On top of a drone's tail sits a satellite receiver that needs a weatherproof housing which radio waves pass. Take the hull's flat top as z = 0 and the receiver's centre as x = y = 0. The receiver is a 56 mm round board, 7.6 mm high with its antenna, held by two 2.2 × 9.5 mm tapping screws at (±22, 0); its underside belongs at z = 11. Under the cup the hull's flat is only a fin, 40 mm wide, which ends at y = -13; the rest of the cup overhangs. The hull is 2 mm thick, and two 2.9 × 9.5 mm tapping screws come up through it at (±10, -23). The cable's plug needs an 11 mm hole at (0, -23). A separate cap, 68 mm across with a 63.9 mm spigot 2.5 mm deep, is glued on at z = 24. Yearly need: 100.

Nylon lets the signal through, and at 100 a year a printed cup needs no mould. It is sintered from PA12 powder and painted.

The cup widens from 62 mm at the hull to the cap's 68 mm, with a 1.6 mm wall and a 3 mm floor. At the board's height about 2.8 mm stays free all round. Two posts carry the receiver at 11 mm. The two for the hull's screws stop at 9.5 mm, so they clear the board by 1.5 mm. Their pilot holes are 8.5 mm deep, because 7.5 mm of screw comes through the hull. The plug's hole lies between these two posts, with 0.9 mm of floor left on each side.

The cup's foot is bedded in silicone. Dry on the hull it would not be weatherproof: at the front only 2.5 mm of floor lies between its edge and the plug's hole, and rain would creep through into cup and hull. So before it is screwed down, it gets a 2 mm bead of neutral-cure (alkoxy) silicone under the foot, in one closed loop round the hole and both screws. The loop must stay on the fin, which reaches 4.5 mm behind the hole. What squeezes into the hole is wiped out before it cures, so that the plug still passes.

The part in build123d (millimetres):

```python
"""Antenna cup. Its foot is bedded on the hull in silicone, in a closed loop round the cable's hole and both screws."""

import math
from build123d import *

PUCK_Y, PUCK_D, PUCK_FOOT_D, PUCK_H, PUCK_WALL, PUCK_FLOOR = 203, 68, 62, 24, 1.6, 3
PUCK_SCREWS = [(x, 180) for x in (-10, 10)]
PUCK_CABLE_Y, PUCK_CABLE_D, RECEIVER_Z, RECEIVER_PITCH = 180, 11, 11, 44  # the hole passes a 6-way JST GH plug
LOW = (Align.CENTER, Align.CENTER, Align.MIN)

lean = math.degrees(math.atan((PUCK_D - PUCK_FOOT_D) / 2 / PUCK_H))
with BuildPart() as cup:
    Cone(PUCK_FOOT_D / 2, PUCK_D / 2, PUCK_H, align=LOW)
    with BuildSketch(Plane.XY.offset(PUCK_H)):
        Circle(PUCK_D / 2 - PUCK_WALL)
    extrude(amount=PUCK_FLOOR - PUCK_H, taper=lean, mode=Mode.SUBTRACT)
    feet, posts = [(x, y - PUCK_Y) for x, y in PUCK_SCREWS], [(way * RECEIVER_PITCH / 2, 0) for way in (-1, 1)]
    with Locations(feet):
        Cylinder(3.6, 9.5, align=LOW)
        Cylinder(1.15, 8.5, align=LOW, mode=Mode.SUBTRACT)
    with Locations(posts):
        Cylinder(2.8, RECEIVER_Z, align=LOW)
        with Locations((0, 0, RECEIVER_Z)):
            Hole(0.9, 9)
    with Locations((0, PUCK_CABLE_Y - PUCK_Y)):
        Cylinder(PUCK_CABLE_D / 2, PUCK_FLOOR, align=LOW, mode=Mode.SUBTRACT)

result = cup.part
```
